We need the inner half of a screw joint that holds a printed limb socket inside a prosthetic forearm. Take the nut's seat face, on the limb side of the socket wall, as datum. The socket wall is 1.9 mm thick there, with a 5 mm reamed hole. Outside it lies the forearm wall, 3.1 mm thick, with a 5.4 mm hole, and a washer closes that hole 5 mm from the datum. An M3 countersunk screw comes in through the washer and ends 1 mm past the datum on the limb side.

On that side there is a 10.5 mm round pocket, and the wearer's skin starts 1.1 mm from the datum. Nothing may touch it. The screw is tightened from outside with one driver and nothing holds the nut, so it must not turn. Arm and load weigh about 12 N together; tightening is the harder case. Sweat is constant. 240 a year.

The joint needs a thread that cannot spin and a head that stays clear of the skin. I turn the nut from 303 stainless, which machines freely and resists sweat, though less well than 304.

A 10 mm flange, 1 mm thick, spreads the pull over the printed wall and stays within the 1.1 mm of room. Its limb-side edge has a 0.6 mm chamfer. A 5.03 mm barrel would bite only 0.015 mm a side in the 5 mm hole. Knurl and hole can vary by more than that, and the nut might then spin. The knurled barrel therefore measures 5.2 mm: it bites 0.1 mm a side and still passes the forearm's 5.4 mm hole. Whether it holds against the screw's torque must be tested.

The barrel is 4 mm long. It passes through the socket wall and 2.1 mm into the forearm's hole, so it also locates the two sideways. It ends 1 mm short of the washer, so the screw clamps the walls and not the nut. The M3 thread runs the full 5 mm, and the brief's screw, 8 mm long, ends flush with the flange, 0.1 mm from the skin. That is too near: an 8 mm screw may be 0.29 mm over length, and would then reach 0.19 mm into the skin. I therefore ask the designer who chooses the screws for a 6 mm one at each of these nuts; it stops 2 mm short of the flange's face and still holds in 3 mm of thread. The arm must not be worn with the 8 mm screw in this nut. A 0.3 mm chamfer leads the barrel into its hole.

The part in build123d (millimetres):

```python
"""Socket nut."""

from build123d import *

LEAD = 0.3  # lead-in chamfer
KNURL_PRESS = 0.2  # the knurl bites half of it a side, more than knurl and printed hole vary
NUT_D = 5
SOCKET_NUT = dict(bore=3, barrel=NUT_D + KNURL_PRESS, length=4, flange=10, thickness=1, edge=0.6)  # knurled, and sunk under the socket's bore


def outline(points):
    """A flat face through the points."""
    face = Face(Wire.make_polygon([Vector(p) for p in points]))
    return face if face.normal_at().Z > 0 else -face


def turned(profile):
    """A piece turned about Z from (diameter, z) corners."""
    with BuildPart() as piece:
        with BuildSketch(Plane.XZ):
            add(outline([(d / 2, z) for d, z in profile]))
        revolve(axis=Axis.Z)
    return piece.part


def flanged_bush(bore, barrel, length, flange, thickness, edge=LEAD):
    """The barrel stands on z = 0, with the flange under it."""
    return turned([(bore, length), (barrel - 2 * LEAD, length), (barrel, length - LEAD), (barrel, 0), (flange, 0),
                   (flange, edge - thickness), (flange - 2 * edge, -thickness), (bore, -thickness)])


result = flanged_bush(**SOCKET_NUT)
```
